A palm-sized solar rover runs on four equal wheels, each pushed by a child onto a plain steel axle with the other end on the table. Datum: where the axle's centre line leaves the outer face of the chassis side; distances outward.

- Axle: 2 mm across, smooth, ending at 15, its edge chamfered 0.3. The wheel must stop on it at a repeatable depth and cover its end.
- The wheel's nearest point to the chassis is at 0.4, which sets the axle's end play. It rubs there, so it should be small across.
- Axle height above the floor: 15.
- Outward room: up to 30.
- Loads: 21 N from a hand leaning on the rover, and 15 N mm when a wheel is flicked.
- The drive has only about 1 mN m, so the wheel must run true and be light.
- Smooth floors and dry playgrounds; 80,000 a year.

At 80,000 a year a mould pays, and PP is light and gives a little in a press fit. The wheel is a cup, open toward the chassis, with a tyre wall of about 1 mm and a 2.1 mm disc opened into six spokes.

The hub is 4.4 mm across at its end and stands 3.4 mm out of the cup, so that only this small ring rubs on the chassis. Its bore is blind and 14.6 mm deep. The axle's end stops on the floor of it, which sets the 0.4 mm gap and covers the end.

The bore is 2.1 mm. Only four crush ribs, on a 1.92 mm circle, grip the axle over 7.5 mm. I estimate a push of 50 to 70 N and a hold of about as many N mm, against the 15 needed; both need testing.

A band of 84 fine ribs reaches the full 15 mm radius and does the rolling. The blocks beside it lie 0.3 mm lower. The mould parts at this band, and the walls are drafted 1 degree.

CAD program (CadQuery, mm):

```python
"""Wheel. Origin: on the axle's centre line, level with the open rim, 3.8 outward of the brief's datum; z runs outward.
HALF_W (the chassis side's outer face) and WHEEL_X (the open rim) are measured from the middle of the rover."""

import math
import cadquery as cq

WHEEL_R = 15
AXLE_L = 90
END_PLAY = 0.8
BORE_D, BORE_DRAFT, BORE_LEAD = 2.1, 0.5, 0.3
CRUSH_RIBS, CRUSH_D, CRUSH_ARC, CRUSH_RAMP = 4, 1.92, 12, 0.5
HALF_W = 30
WHEEL_W = 12.5
WHEEL_X = 33.8
DRAFT = 1  # degrees
LUGS, LUG_W, BLOCK_W = 18, 2.2, 2.6
BAND_FROM, BAND_TO, BAND_R = 3.9, 6.4, 14.75
RIBS, RIB_ROOT, RIB_TIP, RIB_ROOT_R = 84, 0.8, 0.4, 14.65
CARCASS_R, TYRE_WALL = 14.35, 1.05
SHOULDER_Z, SHOULDER_R, SIDEWALL_Z, SIDEWALL_R = 9, 14.1, 11.5, 11.4
LUG_R, LUG_CORNER, LUG_TOP, LUG_FOOT_R, LUG_CREST_R = 14.7, 1.7, 12.2, 10.8, 12
RIM_R, DISC_T = 10.5, 2.1
SPOKES, SPOKE_W, WINDOW_IN, WINDOW_OUT, WINDOW_R = 6, 1.6, 4.3, 9, 0.7
DIMPLE_D, DIMPLE_AT, DIMPLE_DEEP = 1.2, 3, 0.5
NUT_OUT, NUT_IN, NUT_DEEP = 3.3, 2, 0.3
HUB_D = 4.4
HUB_END = HALF_W + END_PLAY / 2 - WHEEL_X
WHEEL_GRIP = 7.5
BORE_END = AXLE_L / 2 - WHEEL_X
HUB_FILLET = 0.5


def lean(height, draft=DRAFT):
    """How far a drafted wall leans over that height."""
    return height * math.tan(math.radians(draft))


def around(body, count, start_angle=0):
    """Copies of a body, evenly turned about the axle."""
    shape = body.val()
    return cq.Workplane("XY").polarArray(0, start_angle, 360, count).eachpoint(lambda loc: shape.moved(loc))


def ribbed_bore(depth, grip, lead=BORE_LEAD):
    """The room for a shaft in a hub, from its mouth at z = 0: a drafted guide, then a straight seat with the crush ribs."""
    wall, start = BORE_D / 2, depth - grip - CRUSH_RAMP
    mouth = wall + lean(start - BORE_LEAD, BORE_DRAFT)
    rib = (
        cq.Workplane("XZ")
        .polyline([(wall, start), (wall, depth), (CRUSH_D / 2, depth), (CRUSH_D / 2, depth - grip)])
        .close()
        .revolve(CRUSH_ARC, (0, 0), (0, 1))
    )
    bore = (
        cq.Workplane("XZ")
        .polyline([(0, 0), (mouth + lead, 0), (mouth, BORE_LEAD), (wall, start), (wall, depth), (0, depth)])
        .close()
        .revolve(360, (0, 0), (0, 1))
    )
    return bore.cut(around(rib, CRUSH_RIBS, -CRUSH_ARC / 2))


def wheel_room():
    """The hollow of the wheel, from the open rim to the back of the spokes, with the hub left standing."""
    rim, knee, back = CARCASS_R - TYRE_WALL, SHOULDER_R - TYRE_WALL, WHEEL_W - DISC_T
    return (
        cq.Workplane("XZ")
        .moveTo(knee, SHOULDER_Z - TYRE_WALL / 2)
        .lineTo(rim, 0)
        .lineTo(HUB_D / 2 + lean(-HUB_END), 0)
        .lineTo(HUB_D / 2 + lean(back - HUB_END), back)
        .lineTo(SIDEWALL_R, back)
        .tangentArcPoint((knee, SHOULDER_Z - TYRE_WALL / 2), relative=False)
        .close()
        .revolve(360, (0, 0), (0, 1))
        .faces(">Z")
        .edges(cq.selectors.RadiusNthSelector(0))
        .fillet(HUB_FILLET)
    )


# one block of the outer shoulder
lug = (
    cq.Workplane("XZ")
    .polyline([(LUG_FOOT_R, BAND_TO), (LUG_R, BAND_TO), (LUG_R - lean(LUG_TOP - BAND_TO), LUG_TOP),
               (LUG_CREST_R, LUG_TOP), (LUG_FOOT_R, SIDEWALL_Z)])
    .close()
    .revolve(360, (0, 0), (0, 1))
    .faces(">Z")
    .edges(cq.selectors.RadiusNthSelector(-1))
    .fillet(LUG_CORNER)
    .intersect(
        cq.Workplane("XY", origin=(WHEEL_R, 0, BAND_TO))
        .rect(2 * WHEEL_R, LUG_W + 2 * lean(LUG_TOP - BAND_TO))
        .extrude(WHEEL_W - BAND_TO, taper=DRAFT)
    )
)

# one shallow block of the inner half
block = cq.Workplane(obj=cq.Solid.makeCone(LUG_R - lean(BAND_FROM), LUG_R, BAND_FROM)).intersect(
    cq.Workplane("YZ", origin=(RIM_R, 0, 0))
    .polyline([(-BLOCK_W / 2 + lean(BAND_FROM), 0), (BLOCK_W / 2 - lean(BAND_FROM), 0),
               (BLOCK_W / 2, BAND_FROM), (-BLOCK_W / 2, BAND_FROM)])
    .close()
    .extrude(WHEEL_R)
)

# carcass, rim and hub
wheel = (
    cq.Workplane("XZ")
    .moveTo(RIM_R + lean(WHEEL_W - SIDEWALL_Z), SIDEWALL_Z)
    .lineTo(SIDEWALL_R, SIDEWALL_Z)
    .tangentArcPoint((SHOULDER_R, SHOULDER_Z), relative=False)
    .lineTo(CARCASS_R, BAND_TO)
    .lineTo(BAND_R, BAND_TO)
    .lineTo(BAND_R, BAND_FROM)
    .lineTo(CARCASS_R + lean(BAND_FROM), BAND_FROM)
    .lineTo(CARCASS_R, 0)
    .lineTo(HUB_D / 2 + lean(-HUB_END), 0)
    .lineTo(HUB_D / 2, HUB_END)
    .lineTo(0, HUB_END)
    .lineTo(0, WHEEL_W)
    .lineTo(RIM_R, WHEEL_W)
    .close()
    .revolve(360, (0, 0), (0, 1))
)
wheel = wheel.union(around(lug, LUGS)).union(around(block, LUGS, 180 / LUGS))

# band of fine ribs
rib = (
    cq.Workplane("XY", origin=(0, 0, BAND_FROM))
    .polyline([(RIB_ROOT_R, -RIB_ROOT / 2), (WHEEL_R, -RIB_TIP / 2), (WHEEL_R, RIB_TIP / 2), (RIB_ROOT_R, RIB_ROOT / 2)])
    .close()
    .extrude(BAND_TO - BAND_FROM)
)
wheel = wheel.union(around(rib, RIBS)).cut(wheel_room())

# one window, between two spokes
half_pitch = math.pi / SPOKES
inner_y = WINDOW_IN * math.tan(half_pitch) - SPOKE_W / 2 / math.cos(half_pitch)
outer_angle = half_pitch - math.asin(SPOKE_W / 2 / WINDOW_OUT)
outer_x, outer_y = WINDOW_OUT * math.cos(outer_angle), WINDOW_OUT * math.sin(outer_angle)
window = (
    cq.Workplane("XY", origin=(0, 0, WHEEL_W))
    .moveTo(WINDOW_IN, -inner_y)
    .lineTo(outer_x, -outer_y)
    .threePointArc((WINDOW_OUT, 0), (outer_x, outer_y))
    .lineTo(WINDOW_IN, inner_y)
    .close()
    .extrude(-DISC_T)
    .edges("|Z")
    .fillet(WINDOW_R)
)
wheel = wheel.cut(around(window, SPOKES))

dimples = (
    cq.Workplane("XY", origin=(0, 0, WHEEL_W))
    .polarArray(DIMPLE_AT, 0, 360, SPOKES)
    .circle(DIMPLE_D / 2)
    .extrude(-DIMPLE_DEEP)
)
# the hub nut's outline
nut = (
    cq.Workplane("XY", origin=(0, 0, WHEEL_W))
    .transformed(rotate=(0, 0, 90))
    .polygon(6, NUT_OUT / math.cos(math.pi / 6))
    .polygon(6, NUT_IN / math.cos(math.pi / 6))
    .extrude(-NUT_DEEP)
)
wheel = wheel.cut(dimples).cut(nut)

# the axle stops on the bore's floor, which sets the end play
wheel = wheel.cut(ribbed_bore(BORE_END - HUB_END, WHEEL_GRIP).translate((0, 0, HUB_END)))

result = wheel
```
